Job: the lower half of a toy's see-through motor module. It holds the motor's rear half and sits on the toy's deck. Datum: centre of the seam, x toward the tail, z up, in mm.
- Upper half: 52 square, corner radius 3, wall 1.5, with a rebate 0.75 in from the outside and 0.85 deep. Its eight socket rings, 7 across, reach 2.5 inward on the seam: 33 apart front and rear, 18 at the sides.
- Its screw bosses end at (-13.5, -13.4, 2.8) and (14, 13.5, -3.2); tapping screws 2 x 6, heads 3.8, from below.
- Motor: upright at x = -8.4; can 20.1 round, 15.1 over flats facing ±x; end cap from z -2.4 to -7.4; rear boss 10 across to -9.7; shaft to -11. Tags on the +x flat.
- Motor cover: screwed to the upper half, it grips the can's front half from z 3.1 up, with four crush ribs of its own.
- Deck: top at z -13.2; 4.3 pins at (±11, ±6) grip 1.5 of floor.
- The motor shakes with 1.7 N and must have no play.
- 30,000 a year.

The child should see inside, so this is clear ABS, moulded with 1.5 mm walls and parted at the seam. From 5.3 mm below the seam the sides slope in at 45 degrees to a flat base that rests on the deck.

A drafted cradle rises from the floor round the motor to 2.3 mm above the seam. Its bore clears the can, and four crush ribs bite by 0.1 mm to take up the play. A gap in the +x side passes the tags.

Two ribs stop 0.15 mm under the end cap's rim. The rear boss hangs free between them, and the shaft's end clears the floor by 0.7 mm, so neither takes a knock.

The two screw bosses leave 1.3 mm of plastic under the heads, and a web ties the front one to the cradle. A lip 0.6 mm wide and 0.7 mm high fits the rebate with 0.15 mm of play, and is cut away round the socket rings.

The part in FreeCAD (millimetres):

```python
"""Lower housing."""

import math
import FreeCAD as App
import Part
from FreeCAD import Vector

SOCKET_D = 4.3  # holes for the deck's pins
LEAD_IN = 0.4
DRAFT = 1  # ribs, bosses and bores
MOUNT_PITCH = (22, 12)  # the module's four pins
BOX, CORNER_R, WALL, RIB = 52, 3, 1.5, 1
BOX_DRAFT = 1.3
LOWER_H, LOWER_SIDE, BASE = 13.2, 5.3, 36
TURRET_X = -8.4
PILLAR_R = 14.3
PILLAR_ANGLE = -111
LIP_W, LIP_H, LIP_PLAY = 0.6, 0.7, 0.15
SIDE_PITCH = 18
END_PITCH = 33
RING_D, RING_L = 7, 2.5
FLOOR = WALL - LOWER_H
CLEAR_D = 2.3
SINK_D = 4.3
SEAT = 1.3  # plastic under a screw's head
FRONT_JOINT = 2.8
REAR_SCREW = (14, 13.5, -3.2)
MOTOR_D, MOTOR_FLATS, MOTOR_L, MOTOR_CAP = 20.1, 15.1, 25, 5
SHAFT_L = 38
SHAFT_FRONT = 9.4
MOTOR_TAG_Y = 3.2
SHAFT_CLEAR = 0.7  # from its rear end to the floor
MOTOR_FRONT = FLOOR + SHAFT_CLEAR + SHAFT_L - SHAFT_FRONT
CRADLE_TOP, CRADLE_PLAY = 2.3, 0.15
BACKSTOP_Y = 7.3  # two ribs under the end cap's rim
CRUSH, CRUSH_D, CRUSH_ANGLE = 0.1, 1.2, 55  # four crush ribs in the cradle and four in the cover leave the can no play


def lean(height, angle=DRAFT):
    return height * math.tan(math.radians(angle))


def round_turret(radius, angle):
    return TURRET_X + radius * math.cos(math.radians(angle)), radius * math.sin(math.radians(angle))


def place_at(x, y, z=0, angle=0):
    return App.Placement(Vector(x, y, z), App.Rotation(Vector(0, 0, 1), angle))


CASE_SCREWS = [(*round_turret(PILLAR_R, PILLAR_ANGLE), FRONT_JOINT), REAR_SCREW]  # x, y and where the two bosses meet
END_SOCKETS, SIDE_SOCKETS = [[place_at(0, 0, 0, first + turn) * place_at(BOX / 2, side * pitch / 2) for turn in (0, 180) for side in (-1, 1)] for first, pitch in ((0, END_PITCH), (90, SIDE_PITCH))]
SOCKETS = END_SOCKETS + SIDE_SOCKETS


def rounded_square(width, radius, z):
    """A square wire with rounded corners, centred on the z axis."""
    c = width / 2 - radius
    arcs = [
        Part.makeCircle(radius, Vector(x, y, z), Vector(0, 0, 1), angle, angle + 90)
        for x, y, angle in ((c, c, 0), (-c, c, 90), (-c, -c, 180), (c, -c, 270))
    ]
    edges = []
    for i in range(4):
        edges.append(Part.makeLine(arcs[i - 1].Vertexes[-1].Point, arcs[i].Vertexes[0].Point))
        edges.append(arcs[i])
    return Part.Wire(edges)


def motor_sleeve(grow, low, high, slope):
    """A drafted body round the motor's axis: the can grown by grow at height low, and by slope degrees more on its way to high."""
    more, height = lean(high - low, slope), high - low
    cone = Part.makeCone(MOTOR_D / 2 + grow, MOTOR_D / 2 + grow + more, height, Vector(TURRET_X, 0, low))
    flat = MOTOR_FLATS / 2 + grow
    points = [
        Vector(TURRET_X + x, -MOTOR_D, z)
        for x, z in ((-flat, low), (flat, low), (flat + more, high), (-flat - more, high))
    ]
    flats = Part.Face(Part.makePolygon(points + points[:1])).extrude(Vector(0, 2 * MOTOR_D, 0))
    return cone.common(flats)


def rib(place, length, width, tip, root):
    """A drafted rib: length by width at the height tip, growing toward the height root."""
    sections = []
    for z, grow in ((tip, 0), (root, lean(abs(root - tip)))):
        x, y = length / 2 + grow, width / 2 + grow
        sections.append(Part.makePolygon([Vector(-x, -y, z), Vector(x, -y, z), Vector(x, y, z), Vector(-x, y, z), Vector(-x, -y, z)]))
    body = Part.makeLoft(sections, True, True)
    return body.transformed(place.toMatrix())


def boss(x, y, diameter, tip, root):
    """A drafted pin: this diameter at the height tip, growing toward the height root."""
    radii = (diameter / 2, diameter / 2 + lean(abs(root - tip)))
    return Part.makeCone(*(radii if tip < root else radii[::-1]), abs(root - tip), Vector(x, y, min(tip, root)))


def crush_ribs(tip, root, bite_at):
    """Four drafted ribs on the can's round sides, each with a pointed end; they bite by CRUSH at the height bite_at."""
    radius = MOTOR_D / 2 - CRUSH + CRUSH_D / 2 + lean(abs(bite_at - tip))
    ribs = []
    for angle in (CRUSH_ANGLE, 180 - CRUSH_ANGLE, 180 + CRUSH_ANGLE, -CRUSH_ANGLE):
        x, y = round_turret(radius, angle)
        point = Part.makeCone(CRUSH_D / 2, CRUSH_D / 8, CRUSH_D * 0.75, Vector(x, y, tip), Vector(0, 0, 1 if tip > root else -1))
        ribs.append(boss(x, y, CRUSH_D, tip, root).fuse(point))
    return ribs


def lower_body(inset):
    """The lower housing's outside, or a body that lies inset within it."""
    side = BOX - 2 * lean(LOWER_SIDE, BOX_DRAFT)
    knee = inset * math.tan(math.radians(22.5))
    sections = [
        rounded_square(width, CORNER_R - inset, z)
        for z, width in ((0, BOX - 2 * inset), (knee - LOWER_SIDE, side - 2 * inset), (inset - LOWER_H, BASE - 2 * knee))
    ]
    body = Part.makeLoft(sections, True, True)
    edges = [
        e for e in body.Edges
        if abs(e.Vertexes[0].Z - e.Vertexes[-1].Z) < 1e-4 and e.Vertexes[0].Z < -1
    ]
    return body.makeFillet(2.5 - inset, edges)


def lower_pockets():
    """What is cored into the lower housing from below."""
    pockets = []
    for x, y, joint in CASE_SCREWS:
        pockets.append(boss(x, y, SINK_D, joint - SEAT, -LOWER_H - 1))
        pockets.append(Part.makeCylinder(CLEAR_D / 2, SEAT, Vector(x, y, joint - SEAT)))
    for x in (-MOUNT_PITCH[0] / 2, MOUNT_PITCH[0] / 2):
        for y in (-MOUNT_PITCH[1] / 2, MOUNT_PITCH[1] / 2):
            base = Vector(x, y, -LOWER_H)
            pockets.append(Part.makeCylinder(SOCKET_D / 2, WALL, base))
            pockets.append(Part.makeCone(SOCKET_D / 2 + LEAD_IN, SOCKET_D / 2, LEAD_IN, base))
    return pockets


inside = motor_sleeve(CRADLE_PLAY + RIB + 0.5, FLOOR - 1, CRADLE_TOP, -DRAFT)
for x, y, joint in CASE_SCREWS:
    inside = inside.fuse(boss(x, y, SINK_D + 2 * RIB, joint, FLOOR - 1))
inside = inside.fuse(rib(place_at(*round_turret(MOTOR_D / 2 + 2, PILLAR_ANGLE), 0, PILLAR_ANGLE), 3, 4, CRADLE_TOP - 0.5, FLOOR - 1))  # a web ties the front boss to the cradle
inside = inside.cut(motor_sleeve(CRADLE_PLAY - lean(MOTOR_FRONT - MOTOR_L + MOTOR_CAP - FLOOR), FLOOR, CRADLE_TOP, DRAFT))
inside = inside.cut(motor_sleeve(0, CRADLE_TOP - 1, CRADLE_TOP, 30))  # lead-in
# gate for the motor's tags
inside = inside.cut(rib(place_at(TURRET_X + MOTOR_FLATS / 2, 0, FLOOR), 4, 2 * MOTOR_TAG_Y + 3, 2, CRADLE_TOP - FLOOR))
for crush_rib in crush_ribs(CRADLE_TOP - 2, FLOOR - 1, CRADLE_TOP - 3):
    inside = inside.fuse(crush_rib)
for side in (-1, 1):  # backstops under the end cap's rim; the rear bearing and the shaft's end hang free between them
    inside = inside.fuse(rib(place_at(TURRET_X, side * (BACKSTOP_Y + 1.7)), RIB, 3.4, MOTOR_FRONT - MOTOR_L - CRADLE_PLAY, FLOOR - 1))
inside = inside.removeSplitter()

housing = lower_body(0)
# locating lip
lip = Part.Face(rounded_square(BOX - 2 * (WALL - LIP_W), CORNER_R - WALL + LIP_W, 0)).extrude(Vector(0, 0, LIP_H))
lip = lip.cut(Part.Face(rounded_square(BOX - 2 * WALL, CORNER_R - WALL, 0)).extrude(Vector(0, 0, LIP_H)))
housing = housing.fuse(lip)
housing = housing.cut(lower_body(WALL))
# seats for the upper housing's socket rings
ring_seat = Part.makeCylinder(RING_D / 2 + LIP_PLAY, 2 * RING_L, Vector(-RING_L, 0, 0), Vector(1, 0, 0))
lip_gap = Part.makeBox(2 * RING_L, RING_D + 2 * LIP_PLAY, 2 * LIP_H, Vector(-RING_L, -RING_D / 2 - LIP_PLAY, 0))
for socket in SOCKETS:
    housing = housing.cut(ring_seat.transformed(socket.toMatrix()))
    housing = housing.cut(lip_gap.transformed(socket.toMatrix()))
housing = housing.fuse(inside).removeSplitter()
for pocket in lower_pockets():
    housing = housing.cut(pocket)

result = housing.removeSplitter()
Part.show(result)
```
